On a tracked mower, a folded track beam stands out 176 mm from the chassis wall, and this piece braces the beam's flat top against the wall near the front; 400 are needed a year. Measured from the wall's outer face and the beam's top, the track's guide horns pass 58 mm up between 69 and 123 mm out, the track's band passes 88 mm up from 6 mm outwards, both can sag 15 mm, and an 18 mm slot in the beam's top lies under the brace from 87 to 105 mm out. The ground pushes the beam's outer edge up with 1.1 kN at 172 mm from the wall, in mud and wet grass.

The brace has to be deep at the wall yet pass under a sagging track. I cut it from 4 mm S235 by laser and weld it to wall and beam; it is powder coated with them.

It is 72 mm high at the wall, 16 mm under the band. A straight taper from there to the outer edge would still be 46 mm high at the first horn and leave 12 mm, less than the sag. So the edge drops to 30 mm under the horns, which leaves 28 mm, and then runs out to 5 mm at the tip. The inner corner of that step has a 15 mm radius.

The weak place is above the slot, where the web works alone: 1.1 kN × 85 mm on 4 × 30² / 6 = 600 mm³ gives 156 MPa, under the 235 MPa yield.

CAD program (CadQuery, mm):

```python
"""Front gusset."""

import cadquery as cq

PLATE = 4
WALL_IN = 420
WALL_OUT = WALL_IN + PLATE
BEAM_OUT = 600
BEAM_IN = BEAM_OUT - PLATE
FRONT_GUSSET = (140, 72)
GUSSET_CUT = 30
SPAN = BEAM_IN - WALL_OUT

knee = 6 + (SPAN - 8) * (FRONT_GUSSET[1] - GUSSET_CUT) / (FRONT_GUSSET[1] - 5)
web = (
    cq.Workplane("XY")
    .polyline([
        (0, 0),
        (SPAN - 2, 0),
        (SPAN - 2, 5),
        (knee, GUSSET_CUT),
        (52, GUSSET_CUT),
        (6, FRONT_GUSSET[1]),
        (0, FRONT_GUSSET[1]),
    ])
    .close()
    .extrude(PLATE)
    .edges(cq.selectors.NearestToPointSelector((52, GUSSET_CUT, PLATE / 2)))
    .fillet(15)
)

result = web
```
